- Last-resort stop for a robot's turning base: after a control fault it must absorb about 129 J within 20° and spare the aluminium castings on both sides.
- Place: 85 mm from the turning axis, upright. Heights from the mounting face: bore Ø16 H7 in the base from 126 to 166; the base's top at 203.
- A rib on the turning part strikes sideways between 204 and 217, through a polyurethane sleeve with a Ø12 bore, 14 long.
- Force between rib and stop: at most about 10 kN.
- Slow knocks during teaching must leave no mark.
- Replaceable after a hit; a drift can reach it from below.
- 1,200 a year, and spares.

The pin has to bend and not break, so it is soft S355, turned and blackened. Hardened steel would pass a higher force to the castings and might snap.

The blow lands at 210 and the bore ends at 166, a lever of 44 mm. S355 bar over 16 mm thick yields at 345 MPa, so a Ø16 section bends fully at 16³ / 6 × 345 = 236 N m, which is 5.4 kN at the rib. As the pin leans away, the rib's lower edge at 204 takes over and the lever shrinks to 38 mm. With the steel hardened to about 540 MPa the force then reaches 9.7 kN, only just under the limit. At those forces 129 J take 24 to 13 mm of travel, or 16° to 9° at this radius. A trial has to confirm it.

The shank is 0.04 mm oversize and pressed in over the full 40 mm. Above 203 it steps down to Ø12 for the sleeve, which takes the slow knocks. The neck is no weak point, because its lever is only 7 mm. There is no head or thread, so a bent pin can be driven out upward.

The model, in CadQuery:

```python
"""Stop pin."""

import cadquery as cq

BASE_HEIGHT = 203
STOP_PIN = 16
STOP_TIP = 12
STOP_SOCKET = (126, 166)
STOP_TOP = 217
EDGE = 0.3

result = (
    cq.Workplane("XY", origin=(0, 0, STOP_SOCKET[0]))
    .circle((STOP_PIN + 0.04) / 2)
    .extrude(BASE_HEIGHT - STOP_SOCKET[0])
    .faces("<Z or >Z")
    .edges()
    .chamfer(EDGE)
    .faces(">Z")
    .workplane()
    .circle(STOP_TIP / 2)
    .extrude(STOP_TOP - BASE_HEIGHT)
    .faces(">Z")
    .edges()
    .chamfer(EDGE)
)
```
